Please design the motor gear for a robot's swivel axis. It drives a gear of 66 teeth, module 1.5, 20° pressure angle, at 66 mm centres.

All positions are from the motor's flange. The shaft is 14 across, has a shoulder at 3 and ends at 30. It carries a 5 mm key from 8 to 28 and an M5 thread in its end. The big gear's teeth lie between 18 and 30. The motor goes in with your gear already fitted, through a hole 41 across.

Peak torque is 4 N m, with many reversals, at up to 4,000 rpm in grease. Some backlash is needed, but little, because it shows at the tool. We build 150 a year.

The centre distance settles the teeth: 2 x 66 / 1.5 − 66 = 22. Their tips are 36 across, so the gear passes the 41 hole.

The tooth force is 4 / 0.0165 = 242 N. Over the 12 mm of contact, with a form factor of 0.33, the root sees 242 / (12 x 1.5 x 0.33) = 41 MPa. Strength is therefore easy, and wear from the reversals decides: 42CrMo4, hobbed, with induction-hardened teeth and a ground bore.

The toothed part is 15 wide and covers the mating gear at both ends. Behind it a plain 26 mm hub reaches the shaft's shoulder. The whole piece is 27.3 long on 27 of shaft, so a washer under the end screw clamps the gear and not the shaft. The keyway is broached right through. Each tooth is thinned by 0.1 for backlash.

The part in build123d (millimetres):

```python
"""Pinion. z = 0 is the hub's end on the shaft's shoulder, 3 from the motor's flange; z points to the shaft's end."""

import math
from typing import NamedTuple
from build123d import *

def top(z, x=0, y=0):
    return Plane((x, y, z), (1, 0, 0), (0, 0, 1))


def polar(r, angle):
    return r * math.cos(math.radians(angle)), r * math.sin(math.radians(angle))


def ring(pcd, count, start=0):
    return [polar(pcd / 2, start + 360 * k / count) for k in range(count)]


def grid(w, h, x=0, y=0):
    return [(x + i * w / 2, y + j * h / 2) for i, j in ((1, 1), (-1, 1), (-1, -1), (1, -1))]


def hull(*circles):
    """The outline stretched round circles (x, y, r), listed anticlockwise."""
    if len(circles) == 1:
        x, y, r = circles[0]
        return Face(Wire.make_circle(r, top(0, x, y)))
    ways = [math.atan2(b[1] - a[1], b[0] - a[0]) - math.acos((a[2] - b[2]) / math.dist(a[:2], b[:2])) for a, b in zip(circles, circles[1:] + circles[:1])]
    rim = lambda c, way: (c[0] + c[2] * math.cos(way), c[1] + c[2] * math.sin(way))
    edges = []
    for k, c in enumerate(circles):
        middle = ways[k - 1] + (ways[k] - ways[k - 1]) % math.tau / 2
        edges += [Edge.make_three_point_arc(rim(c, ways[k - 1]), rim(c, middle), rim(c, ways[k])), Edge.make_line(rim(c, ways[k]), rim(circles[(k + 1) % len(circles)], ways[k]))]
    return Face(Wire(edges))


def disc(d, x=0, y=0):
    return hull((x, y, d / 2))


def polygon(*corners):
    """Corners (x, y), or (x, y, r) where they are rounded."""
    points, turns = [Vector(*c[:2]) for c in corners], []
    for k, (corner, p) in enumerate(zip(corners, points)):
        if len(corner) == 2:
            turns.append((p, None, p))
            continue
        a, b = (points[k - 1] - p).normalized(), (points[(k + 1) % len(points)] - p).normalized()
        r, half = corner[2], math.radians(a.get_angle(b)) / 2
        turns.append((p + a * r / math.tan(half), p + (a + b).normalized() * (r / math.sin(half) - r), p + b * r / math.tan(half)))
    edges = []
    for (start, middle, end), after in zip(turns, turns[1:] + turns[:1]):
        edges += [Edge.make_three_point_arc(start, middle, end)] if middle is not None else []
        edges += [Edge.make_line(end, after[0])] if (after[0] - end).length > 1e-6 else []
    return Face(Wire(edges))


def raised(plane, sketch, height, mode=Mode.ADD):
    """The sketch extruded out of the plane, or into it by a negative height."""
    extrude(plane * sketch, abs(height), dir=plane.z_dir * math.copysign(1, height), mode=mode)


def lathed(plane, *section):
    """A half section of corners (r, z), revolved about the plane's normal."""
    return Solid.revolve(plane.location * Rot(90, 0, 0) * polygon(*section), 360, Axis(plane.origin, plane.z_dir))


def turned(plane, *section, mode=Mode.ADD):
    revolve(plane.location * Rot(90, 0, 0) * polygon(*section), Axis(plane.origin, plane.z_dir), mode=mode)


PITCH = {3: 0.5, 4: 0.7, 5: 0.8, 6: 1, 8: 1.25, 10: 1.5, 12: 1.75}
LEAD_IN = 0.5
PLAY = 0.03  # on the bore's diameter, for a sliding fit on the shaft


class Holes(NamedTuple):
    """Holes that are drilled, reamed or tapped to the depth, and end in the drill's point; sink: a counterbore's diameter and depth; spare: how much deeper than the reamer the drill goes."""
    face: Plane
    at: list
    d: float
    depth: float
    kind: str = "drill"
    sink: tuple = ()
    fine: float = 0
    spare: float = 1

    @property
    def pitch(self):
        return self.fine or PITCH[self.d]

    @property
    def drill(self):
        """The drill's diameter and depth."""
        if self.kind == "tap":
            return round(self.d - self.pitch + 1e-3, 1), self.depth + 3 * self.pitch
        return (round(self.d - 0.2, 1), self.depth + self.spare) if self.kind == "ream" else (self.d, self.depth)

    def places(self, up=0):
        return [self.face.location * Pos(x, y, up) for x, y in self.at]

    def cutters(self):
        r, (core, deep) = self.d / 2, self.drill
        tip = [(0, -deep - 0.3 * core), (core / 2, -deep)] + ([(core / 2, -self.depth), (r, -self.depth)] if core < self.d else [])
        mouth = [(r, -self.sink[1]), (self.sink[0] / 2, -self.sink[1]), (self.sink[0] / 2, 0)] if self.sink else [(r, 0)]
        cutter = lathed(Plane.XY, *tip, *mouth, (0, 0))
        return [at * cutter for at in self.places()]

    def threads(self):
        return [thread(False, self.d, self.pitch, at, self.depth) for at in self.places()] if self.kind == "tap" else []


def thread(male, d, pitch, at, length):
    return {"male": male, "d": d, "pitch": pitch, "from": xyz(at), "to": xyz(at * Pos(0, 0, -length))}


def xyz(at, *point):
    return [round(v, 4) for v in (at * Pos(*point) if point else at).position]


class Servo(NamedTuple):
    """The flange lies on z = 0 and the shaft points up. Stator, brake and encoder follow each other downward."""
    watts: int
    side: float
    flange: float
    stator: float
    brake: float
    length: float
    spigot: float
    pcd: float
    screw: int
    screws: int
    shaft: float
    reach: float
    key: int  # 0: a flat
    grams: int

    @property
    def holes(self):
        return ring(self.pcd, self.screws, 45)

    @property
    def key_length(self):
        return self.reach * 2 // 3

    @property
    def key_place(self):
        return Pos(self.shaft / 2 - 0.6 * self.key, 0, self.reach - 2 - self.key_length / 2)

    @property
    def end_hole(self):
        return Holes(top(self.reach), [(0, 0)], self.key, 2.4 * self.key, "tap")

    @property
    def plug(self):
        """How wide the two sockets on its +y side are, and how far they stand out with their angled plugs on."""
        return (26, 22) if self.side > 100 else (14, 9) if self.side > 50 else (10, 6)

    @property
    def sockets(self):
        return [(0, self.side / 2 + self.plug[1], -z) for z in (self.flange + self.plug[0] / 2 + 4, (self.brake + self.length) / 2)]


J1_MOTOR = Servo(400, 60, 7, 78, 110, 135, 50, 70, 5, 4, 14, 30, 5, 1800)
SHOULDER = 3
MODULE = 1.5
PINION_TEETH = 22
BACKLASH = 0.1


def flank(module, teeth, backlash, count):
    """Radius and half angle along an involute tooth of 20 degrees, from root to tip."""
    pitch = module * teeth / 2
    base, root, tip = pitch * math.cos(math.radians(20)), pitch - 1.25 * module, pitch + module
    involute = lambda r: math.tan(a := math.acos(min(base / r, 1))) - a
    half = lambda r: math.degrees((math.pi * module / 2 - backlash) / (2 * pitch) + involute(pitch) - involute(r))
    start = max(base, root)
    radii = [start + (tip - start) * (k / (count - 1)) ** 1.5 for k in range(count)]
    return [(r, half(r)) for r in ([root] if root < base else []) + radii]


def gear_outline(teeth):
    side, edges = flank(MODULE, teeth, BACKLASH, 6), []
    straight = len(side) - 6
    for k in range(teeth):
        at = 360 * k / teeth
        rise, fall = ([polar(r, at + sign * a) for r, a in side] for sign in (-1, 1))
        edges += [Edge.make_line(*rise[:2]), Edge.make_line(*fall[:2])] * straight
        edges += [Edge.make_spline([Vector(p) for p in points[straight:]]) for points in (rise, fall)]
        edges += [Edge.make_three_point_arc(rise[-1], polar(side[-1][0], at), fall[-1]), Edge.make_three_point_arc(fall[0], polar(side[0][0], at + 180 / teeth), polar(side[0][0], at + 360 / teeth - side[0][1]))]
    return Face(Wire.combine(edges)[0])


PINION_W = 15
PINION_L = J1_MOTOR.reach - SHOULDER + 0.3
KEYWAY_TO, PINION_HUB = J1_MOTOR.shaft / 2 + 2.3, 26

r = J1_MOTOR.shaft / 2 + PLAY / 2
with BuildPart() as pinion:
    raised(Plane.XY, disc(PINION_HUB), PINION_L)
    raised(top(PINION_L - PINION_W), gear_outline(PINION_TEETH), PINION_W)
    turned(Plane.XY, (0, 0), (r + LEAD_IN, 0), (r, LEAD_IN), (r, PINION_L), (0, PINION_L), mode=Mode.SUBTRACT)
    raised(Plane.XY, polygon(*grid(KEYWAY_TO, J1_MOTOR.key, KEYWAY_TO / 2)), PINION_L, Mode.SUBTRACT)

result = pinion.part
```
